Drivers park a charging connector in this part, on the front of a sealed outdoor box. One per charger, 20,000 yearly.

Datum: the connector's axis and the lid floor that carries the part; forward is positive.

- Connector nose: 59.8 mm round with a flat 22.9 above the axis, tapering 0.6° a side. Parked, its tip is at -23 and its wider head starts at +13.5. The head is 71 mm wide and reaches 28.5 above the axis, with a 30 mm flat on top, and 35.5 below.
- Lid floor: 70 mm hole, widened by a slot 78 × 18 across and an 18 mm slot reaching 38 below. Four 4 mm screw holes at ±29, ±29, used from behind.
- Flat soft gasket on that floor: radii 45.5 to 51, 2 mm thick.
- Surrounding mask: 113 mm opening, face at +24.
- Two catch springs: feet 7 mm wide at -24, each on a 2.9 mm tapping screw 21 mm to the side. Their arms reach 31.8 mm out and flex 2.5 mm further.
- Load: 250 N down, 170 mm ahead of the floor.
- Rain and hosing must drain out forward.
- It closes part of a mains enclosure, so it must be flame-retardant.

The part is a dish, a blind cup and a seal in one, so I mould it in tough, flame-retardant PC V0. Walls are mostly 2.5 mm.

The cup follows the nose with 0.3 mm play a side, and the flat stops it turning. It is 35 mm deep and its mouth flares 2.5 mm, so the nose finds its way in. The cup has no holes through it: the spring screws end in blind bosses.

A channel 1 mm below the cup's floor takes the spring feet and leaves room behind the arms. A 10 mm drain under the nose falls 3° toward the mouth. A 1.2 mm eave above the mouth leads rain round it.

A round skirt presses the gasket from 2 to 1.6 mm, 20%. Four bosses inside it stand on the lid and take the load: 250 × 170 / 58 is about 730 N on the upper pair. The outer lip covers the mask's edge but clears its face by 0.4 mm, so it carries nothing.

CAD program (CadQuery, mm):

```python
"""Holster. The origin is on the connector's axis, 118 mm behind the lid floor (WELL_Z); z points forward and y up."""

from math import radians, tan
import cadquery as cq

THIN = 2.5
DRAFT = 1
FINE_DRAFT = 0.6
THIN_R = THIN / 2
PILOT = 2.9
BOSS = 7.5
SMALL_PILOT = 2.4
SMALL_BOSS = 6
FRONT_Z = 144
SEAT_Z = 142
DISH_R, DISH_FLOOR_R = 57.5, 46
DISH_Z, CUP_Z, CUP_PLAY, CUP_LEAD_IN = 130, 95, 0.3, 2.5
LIP_Z = SEAT_Z + 0.4  # the holster's lip clears the mask, so that its screw bosses alone carry it
DRAIN_W, DRAIN_DEPTH, DRAIN_FALL, EAVE_H, EAVE_Y = 10, 3.5, 3, 1.2, 7
HOLSTER_SCREWS = [(x, y) for x in (-29, 29) for y in (-29, 29)]
GASKET_RS, GASKET_T, SQUEEZE = (45.5, 51), 2, 0.2
CATCH_W = 7
CATCH_ROOM = 3.4
CATCH_Y = 31.4
CATCH_SCREW_Y = 21
CHANNEL_R = 0.4  # leaves the channel's floor flat under the catches' feet
WELL_Z = 118
WELL_D = 51.8
WELL_FLAT = 18.9
NOSE_WALL = 4
HEAD_HALF, HEAD_ABOVE, HEAD_SPINE = 35.5, 28.5, 15


def posts(places, d, root, tip, draft=DRAFT):
    """Drafted round bosses, d across at the tip."""
    height = abs(tip - root)
    cone = cq.Solid.makeCone(d / 2 + height * tan(radians(draft)), d / 2, height,
                             cq.Vector(0, 0, root), cq.Vector(0, 0, 1 if tip > root else -1))
    return cq.Workplane("XY").pushPoints(places).eachpoint(lambda loc: cone.moved(loc))


def turned(*points, plane="XZ"):
    """Revolves a profile of (r, z) points."""
    return cq.Workplane(plane).polyline(points).close().revolve(360, (0, 0, 0), (0, 1, 0))


def oblong(w, h, r, y, end_z, taper):
    """A rounded block from the dish's floor down to end_z, narrowing by the taper."""
    return (
        cq.Workplane("back", origin=(0, y, DISH_Z))
        .sketch().rect(w, h).vertices().fillet(r).finalize()
        .extrude(DISH_Z - end_z, taper=taper)
    )


def type2(grow, end_z, taper):
    """The Type 2 well's shape, flat up, from the dish's floor down to end_z."""
    r, flat = WELL_D / 2 + grow, WELL_FLAT + grow
    inset = (DISH_Z - end_z) * tan(radians(taper))
    below_flat = (
        cq.Workplane("YZ")
        .polyline([(-2 * r, DISH_Z), (flat, DISH_Z), (flat - inset, end_z), (-2 * r, end_z)]).close()
        .extrude(2 * r, both=True)
    )
    return turned((0, DISH_Z), (r, DISH_Z), (r - inset, end_z), (0, end_z), plane="YZ").intersect(below_flat)


def holster_cup(wall, blended=False):
    """A blind cup for a Type 2 nose, with a channel for the catches and a drain that falls toward the mouth; its outside is blended into the dish's floor."""
    corner = THIN_R + wall
    end_z = CUP_Z - wall
    nose = type2(NOSE_WALL + CUP_PLAY + wall, end_z, FINE_DRAFT)
    channel = oblong(2 * (CATCH_Y + CATCH_ROOM + wall), CATCH_W + 1.6 + 2 * wall, corner, 0, end_z - 1, FINE_DRAFT)
    drain = oblong(DRAIN_W + 2 * wall, 16 + 2 * wall, 3 + wall, 8 - WELL_D / 2 - NOSE_WALL - DRAIN_DEPTH, end_z - 2, DRAIN_FALL)
    pockets = []
    for shape, end_r, root_r in [(nose, corner, CUP_LEAD_IN), (channel, CHANNEL_R + wall, THIN_R), (drain, corner, THIN_R)]:
        pocket = shape.faces("<Z").edges().fillet(end_r)
        if blended:
            plate = cq.Workplane("XY", origin=(0, 0, DISH_Z - THIN)).circle(DISH_FLOOR_R - 1).extrude(THIN)
            roots = cq.selectors.BoxSelector((-42, -42, DISH_Z - THIN - 0.1), (42, 42, DISH_Z - THIN + 0.1), boundingbox=True)
            pocket = pocket.union(plate).edges(roots).fillet(root_r)
        pockets.append(pocket)
    return pockets[0].union(pockets[1]).union(pockets[2])


def head(inset):
    """The upper half of the head's outline, as high as the eave."""
    half, above = HEAD_HALF - inset, HEAD_ABOVE - inset
    return (
        cq.Workplane("XY", origin=(0, 0, DISH_Z))
        .moveTo(half, 0)
        .ellipseArc(half - HEAD_SPINE, above, 0, 90)
        .lineTo(-HEAD_SPINE, above)
        .ellipseArc(half - HEAD_SPINE, above, 90, 180)
        .close()
        .extrude(EAVE_H)
    )


floor, skirt, seal = DISH_Z - THIN, sum(GASKET_RS) / 2, WELL_Z + GASKET_T * (1 - SQUEEZE)
holster = turned(
    (0, floor), (skirt - 1.2, floor), (skirt - 1, seal), (skirt + 1, seal), (skirt + 1.2, DISH_Z + 0.5), (DISH_R - 1.5, SEAT_Z - 2), (DISH_R - 1.4, LIP_Z),
    (DISH_R, LIP_Z), (DISH_R - 0.1, FRONT_Z), (DISH_R - 3.5, FRONT_Z), (DISH_R - 4.2, SEAT_Z - 1.5), (DISH_FLOOR_R, DISH_Z), (0, DISH_Z))
holster = holster.edges(">Z").fillet(1.2)
holster = holster.edges(
    cq.selectors.BoxSelector((-skirt, -skirt, floor - 0.1), (skirt, skirt, DISH_Z + 0.1), boundingbox=True)
).fillet(THIN_R)
holster = holster.union(holster_cup(THIN, blended=True))

eave = head(0).cut(head(1.2)).intersect(
    cq.Workplane("XY", origin=(0, EAVE_Y, DISH_Z)).box(2 * DISH_R, DISH_R, EAVE_H, centered=(True, False, False))
)
holster = holster.union(eave)  # leads rain round the mouth
holster = holster.cut(holster_cup(0))
holster = holster.cut(type2(NOSE_WALL + CUP_PLAY + CUP_LEAD_IN, DISH_Z - 2 * CUP_LEAD_IN, 30))  # flared mouth

screws = [(-CATCH_SCREW_Y, 0), (CATCH_SCREW_Y, 0)]  # one for each catch spring
holster = (
    holster
    .union(posts(screws, SMALL_BOSS, CUP_Z - THIN, CUP_Z - 12.5))
    .cut(posts(screws, SMALL_PILOT - 0.2, CUP_Z, CUP_Z - 10.5, FINE_DRAFT))
    .union(posts(HOLSTER_SCREWS, BOSS, floor, WELL_Z))
    .cut(posts(HOLSTER_SCREWS, PILOT - 0.2, WELL_Z, floor + 0.5, FINE_DRAFT))
)

result = holster
```
